Round cans of 100 to 200 mm diameter are held on a mixer's deck by two identical jaws that close from left and right. This job is the jaw, which carries two rubber buffers.

- It mounts on the end of a level 12.7 mm rod, which has an M6 threaded hole in its end and points at the can's axis.
- The buffers are bought: 21 mm across the base, 10 mm high, with a flat face 16 mm across. Each takes an M5 screw through its middle.
- Both buffers must touch every can. Cans up to about 135 mm should meet their flat faces and be centred front to back.
- Cans slide in from the front while the rod's end is drawn back to 149 mm from the can's axis. Jaw and buffers must then leave a 200 mm can free.
- The user pushes the jaw home with up to 60 N. Mixing adds 19 N of drag, shared by the buffers.
- Expect splashes of paint and solvent, and daily wiping.
- Quantity: 800 a year.

Two buffers set at an angle make a vee that centres a can, so the jaw is a strip with two wings. Laser cutting and two bends in 3 mm S235 need no special tool at 800 a year; powder coat protects it from splashes.

The wings lean 40 degrees towards the can, with the buffers 39 mm out from the bend corners. A 117 mm can then meets the middle of each face, and cans of 100 to 135 mm stay on the flats. Larger ones touch the buffers' outer edges.

The buffers reach 41 mm ahead of the rod's end. Drawn back, they stand 108 mm from the axis, 8 mm clear of a 200 mm can.

The strip is 25 mm high and each wing 50 mm long, enough to back the whole 21 mm buffer. The wings have M5 threads and the middle a 6.6 mm hole.

A 60 N push puts 30 / cos 40° = 39 N on each buffer, at up to 58 mm from the hole's centre. On the 28 mm³ section there, that gives 80 MPa, a third of yield.

CAD program (CadQuery, mm):

```python
"""Jaw."""

from math import cos, radians, sin, tan
import cadquery as cq

CLEAR = {4: 4.5, 5: 5.5, 6: 6.6, 8: 9, 10: 11}
CORNER_R = 4
JAW_T = 3.04
JAW_H = 25
JAW_FLAT = 15
WING_L = 50
WING_ANGLE = 40
BUFFER_AT = 39


def polar(r, angle):
    return r * cos(radians(angle)), r * sin(radians(angle))


WING_Y, WING_X = polar(WING_L, WING_ANGLE)
SEAT_Y, SEAT_X = polar(BUFFER_AT, WING_ANGLE)
# Half the thickness, square to the wing
HALF_X, HALF_Y = polar(JAW_T / 2, WING_ANGLE)
MITRE = JAW_T / 2 * tan(radians(WING_ANGLE / 2))

# Upper half of the section with sharp bends, from the back round to the front
JAW_HALF = [
    (0, JAW_FLAT + MITRE),
    (JAW_T / 2 + WING_X - HALF_X, JAW_FLAT + WING_Y + HALF_Y),
    (JAW_T / 2 + WING_X + HALF_X, JAW_FLAT + WING_Y - HALF_Y),
    (JAW_T, JAW_FLAT - MITRE),
]
JAW_OUTLINE = JAW_HALF + [(x, -y) for x, y in reversed(JAW_HALF)]

jaw = cq.Workplane("XY", origin=(0, 0, -JAW_H / 2)).polyline(JAW_OUTLINE).close().extrude(JAW_H)

# Bends: inside, then outside
jaw = jaw.edges("|Z").edges(">>X[1]").fillet(JAW_T)
jaw = jaw.edges("|Z").edges("<X").fillet(2 * JAW_T)

# Wing tips
jaw = jaw.edges().filter(lambda e: abs(e.Length() - JAW_T) < 0.001).fillet(CORNER_R)

# Buffer seats
for s in (-1, 1):
    seat = cq.Plane(
        origin=(JAW_T / 2 + SEAT_X + HALF_X, s * (JAW_FLAT + SEAT_Y - HALF_Y), 0),
        xDir=(0, 0, 1),
        normal=(HALF_X, -s * HALF_Y, 0),
    )
    jaw = jaw.cut(cq.Workplane(seat).circle(2.5).extrude(-JAW_T))

# Mounting hole
jaw = jaw.cut(cq.Workplane("YZ").circle(CLEAR[6] / 2).extrude(JAW_T))

result = jaw
```
